The pipe column of a two-armed robot, 133 mm outside with a 4 mm wall in mild steel, needs an upper end that carries the torso. The torso's flat foot, 8 mm thick, is held by four M6 x 16 screws from above, at 32 mm to either side and 38 mm fore and aft of the column's axis. Power and signal cables rise through the middle and pass a 50 mm hole in that foot. Both shoulders at peak torque tilt the torso with 226 N·m. The torso's shells leave a circle of 160 mm round this joint, and 50 are needed a year.

Since the column is mild steel, a laser-cut ring of S235 can be welded straight onto it and powder coated with it.

The ring is 147 mm across, 7 mm wider than the pipe all round. This ledge gives the fillet weld a place to lie and still fits the 160 mm circle. The bore is 50 mm, like the hole above it, so the cables meet no step.

The screws lie √(32² + 38²) = 49.7 mm from the axis. The pipe's inner wall is at 62.5 mm, so the tapped holes can go right through without meeting it. Tilting forward, two screws share 226 / 0.076 = 2,970 N, about 1.5 kN each, which is light for M6. At 10 mm thick the ring takes all 8 mm of thread that the screws bring through the foot.

The model, in build123d:

```python
"""Column top."""

import math
from build123d import *

COLUMN_D = 133
TOP_PLATE_T = 10
TOP_PLATE_HOLES = (64, 76)


def chamfered(points):
    """A polygon's corners; a third number on a corner is its chamfer."""
    out = []
    for before, p, after in zip(points[-1:] + points[:-1], points, points[1:] + points[:1]):
        if len(p) == 2:
            out.append(p)
            continue
        for q in (before, after):
            share = p[2] / math.dist(p[:2], q[:2])
            out.append((p[0] + (q[0] - p[0]) * share, p[1] + (q[1] - p[1]) * share))
    return out


def half_section(points, plane=Plane.XZ):
    """The sketch that a turned piece is revolved from: (radius, z), with a chamfer as a third number."""
    return plane * Face(Wire.make_polygon(chamfered(points)))


def ring(bore, outside, top, bottom):
    """The half section of a plain ring."""
    return half_section([(bore / 2, top), (outside / 2, top), (outside / 2, bottom), (bore / 2, bottom)])


def corners(x, y):
    return [(i * x / 2, j * y / 2) for i in (1, -1) for j in (1, -1)]


PITCH = {2: 0.4, 2.5: 0.45, 3: 0.5, 4: 0.7, 5: 0.8, 6: 1, 8: 1.25, 10: 1.5, 12: 1.75, 16: 2}
DRILL_POINT = math.tan(math.radians(20))


def holes(places, d, depth, kind="drill", blind=False, seat=None, sink=0.0):
    """Holes from the places inward. kind: drill, tap, ream or flat (bottomed); seat: a counterbore's diameter and depth; sink: a countersink's diameter."""
    wall = [(seat[0] / 2, 0), (seat[0] / 2, -seat[1]), (d / 2, -seat[1])] if seat else [(sink / 2, 0), (d / 2, (d - sink) / 2)] if sink else [(d / 2, 0)]
    wall.append((d / 2, -depth))
    if blind and kind in ("tap", "ream"):
        pilot, more = (d - PITCH[d], 2 * PITCH[d]) if kind == "tap" else (d - 0.2, 0.8)
        wall += [(pilot / 2, -depth), (pilot / 2, -depth - more)]
    tip = wall[-1][1] - (wall[-1][0] * DRILL_POINT if blind and kind != "flat" else 0)
    tool = Solid.revolve(half_section([(0, 0), *wall, (0, tip)]), 360, Axis.Z)
    add([place * tool for place in places], mode=Mode.SUBTRACT)


with BuildPart() as plate:
    revolve(ring(50, COLUMN_D + 14, TOP_PLATE_T, 0), Axis.Z)
    holes([Pos(x, y, TOP_PLATE_T) for x, y in corners(*TOP_PLATE_HOLES)], 6, TOP_PLATE_T, "tap")

result = plate.part
```
